Between the deck of a transformer's lower tank and the bolting rim above it runs a low upright wall. This part is that wall at one end of the tank.

Datum is the deck's top face at its end edge. The wall's outer face is flush with that edge. The rim's underside lies 60 mm above the deck, and the rim covers only the outer 8 mm of the wall. The walls along the tank's sides have their inner faces 1480 mm apart and meet this one at both ends. All four edges must be oil-tight.

The tank is filled under full vacuum. Air then presses the 4140 × 1500 mm roof down with 0.101 × 4140 × 1500 = 627 kN, carried by 11 240 mm of such wall: 56 N per mm. The same 0.101 MPa acts on the outer face. Oil inside, weather outside; 120 a year.

Four neighbours give the length and height, so this is a 1480 × 60 mm strip and only its thickness is open.

Strength asks for little. The roof's load of 56 N/mm passes through the 8 mm that the rim covers: 56 / 8 = 7 MPa. Sideways, vacuum bends the 60 mm height by 0.101 × 60² / 8 = 45 N·mm per mm of length. At 10 mm thick that is under 3 MPa.

I therefore choose by stock and welding. Flat bar of 60 × 10 mm has the right height as rolled, so each piece takes only a saw cut at either end and no long edge needs cutting. S235 is ample at these stresses and welds readily along all four edges.

There are no holes or bends, since every opening would be one more place to seal.

CAD program (CadQuery, mm):

```python
"""Skirt end, the wall at one end of the tank, drawn lying flat about its middle.

x runs along the deck's edge and y points up, with the deck's top face at y = -30; z = 10 is the outer face.
"""

import cadquery as cq

TROUGH_T = 10
DECK_Z, DECK_T = 440, 15
RIM_Z = 515
TANK_Y = 750

SKIRT_H = RIM_Z - DECK_Z - DECK_T

result = cq.Workplane("XY").box(2 * (TANK_Y - TROUGH_T), SKIRT_H, TROUGH_T, centered=(True, True, False))
```
